The rear of a 1,100 kVA generator needs a cover that carries the rotor's only bearing, holds the exciter's stator and admits cooling air. Measured outward from the frame's rear face, which has a 636 mm bore and six M12 threads on 670 mm, the 6320 bearing (215 mm outside) lies at 3 to 50 mm with a 4 mm wave washer behind it, free to slide because the crankshaft locates the rotor; the exciter's stator, 380 mm outside, lies at 95 to 155 mm with an air gap of only 0.8 mm, and a hood 560 mm across is held by four M6 screws on 608 mm. A rotor of some 900 kg loads the bearing with about 5 kN at 1,500 rpm, the exciter's two leads must pass inward, and 120 covers are needed a year.

The 0.8 mm exciter gap decides the design: bearing and exciter stator must share one stiff part. I cast it in iron, in sand, since a single pattern gives boss, web, rim and exciter cup at 120 a year. Both seats and the spigot are then bored in line. The spigot's 0.2 mm of play in the frame moves rotor and stator together, so the gap is unaffected.

The bearing seat is 215.04 mm, which lets the outer ring slide against its washer. An O-ring groove in the seat keeps that ring from creeping round.

Air enters by sixteen 62 mm holes on a 490 mm circle, 0.048 m² in all. They leave bridges 34 mm wide in a 16 mm web: 5,000 / (16 x 34 x 16) = 0.6 MPa, so stiffness matters here and strength does not. The rim is 25 mm thick. A 12 mm hole passes the exciter's leads.

CAD program (CadQuery, mm):

```python
"""End shield. Its axis is y; the frame's rear face lies at y = -1180, and outward is toward -y."""

import math
import cadquery as cq


def circle_of(d, count, start=0, u=0, v=0):
    turns = [math.radians(start + 360 * k / count) for k in range(count)]
    return [(u + d / 2 * math.cos(a), v + d / 2 * math.sin(a)) for a in turns]


FRAME_Y = (-1180, -200)
FRAME_R = 360
SHIELD_RING_R = 318
SHIELD_BOLTS = circle_of(670, 6)
MAIN_BEARING = (100, 215, 47)
MAIN_BEARING_Y = -1230
SHIELD_FACE = -1205
EXCITER_Y = (-1335, -1275)
EXCITER_D = 380
WAVE_WASHER = (196, 214.8, 4)
SEAT_RING, SEAT_RING_Y = (213, 4), MAIN_BEARING_Y + 24  # O-ring that keeps the floating outer ring from creeping
AIR_INLETS = circle_of(490, 16, 11.25)
AIR_INLET_D = 62
COWL_SCREWS = circle_of(608, 4, 45)
FIELD_LEAD_AIM, FIELD_LEAD_R, FIELD_LEAD_HOLE = 112.5, 160, 12  # the exciter's leads pass the end shield, and are tied to a web between its air inlets
CLEAR = {5: 5.5, 6: 6.6, 8: 9, 10: 11, 12: 13.5, 16: 17.5, 20: 22}
PITCH = {5: 0.8, 6: 1, 8: 1.25, 10: 1.5, 12: 1.75, 16: 2, 20: 2.5, 60: 3}
TAP_DEEP = {6: 15, 10: 22, 12: 27}
CAST_FILLET = 5


def drill(body, start, end, d, places):
    """Cuts holes along Y at places (x, z)."""
    holes = cq.Workplane("XZ", origin=(0, start, 0)).pushPoints(places).circle(d / 2).extrude(start - end)
    return body.cut(holes)


def tapped(body, mouth, end, d, places):
    """Blind threads from mouth to end; the core hole runs three pitches further."""
    body = drill(body, mouth, end, d, places)
    return drill(body, end, end + math.copysign(3 * PITCH[d], end - mouth), d - PITCH[d], places)


def end_shield_section():
    """Its corners, by the faces that they bound."""
    seat, face, pilot, floor = MAIN_BEARING[1] / 2 + 0.02, FRAME_Y[0], SHIELD_RING_R - 0.1, MAIN_BEARING_Y - WAVE_WASHER[2]
    return {"bearing seat": [(51, floor - 14), (51, floor - 4), (WAVE_WASHER[0] / 2 - 3, floor - 4), (WAVE_WASHER[0] / 2 - 3, floor), (seat, floor), (seat, face + 10)],
            "front": [(135, face + 10), (138, face - 9), (295, face - 9), (298, face + 8)],
            "rim": [(pilot, face + 8), (pilot, face), (FRAME_R, face), (FRAME_R, SHIELD_FACE)],
            "cup": [(208, SHIELD_FACE), (204, EXCITER_Y[0])],
            "exciter seat": [(EXCITER_D / 2, EXCITER_Y[0]), (EXCITER_D / 2, EXCITER_Y[1])],
            "back": [(184, EXCITER_Y[1]), (182, SHIELD_FACE), (138, SHIELD_FACE), (135, floor - 14)]}


def rings(*radii):
    """Picks the circular edges of these radii."""
    return lambda e: e.geomType() == "CIRCLE" and round(e.radius(), 3) in radii


shield = (
    cq.Workplane("XY")
    .polyline(sum(end_shield_section().values(), []))
    .close()
    .revolve(360, (0, 0, 0), (0, 1, 0))
)
shield = shield.edges().filter(rings(138, 182, 295)).fillet(8)
shield = shield.edges().filter(rings(208)).fillet(CAST_FILLET)

bore, cord = SEAT_RING
seat_groove = (
    cq.Workplane("XY")
    .moveTo((bore + cord) / 2, SEAT_RING_Y)
    .rect(cord, 5.4)
    .revolve(360, (0, 0, 0), (0, 1, 0))
)
shield = shield.cut(seat_groove)

shield = drill(shield, SHIELD_FACE, FRAME_Y[0], AIR_INLET_D, AIR_INLETS)
shield = drill(shield, SHIELD_FACE, FRAME_Y[0], CLEAR[12], SHIELD_BOLTS)
shield = drill(shield, SHIELD_FACE, FRAME_Y[0], FIELD_LEAD_HOLE, circle_of(2 * FIELD_LEAD_R, 1, FIELD_LEAD_AIM))
shield = tapped(shield, SHIELD_FACE, SHIELD_FACE + TAP_DEEP[6], 6, COWL_SCREWS)

result = shield
```
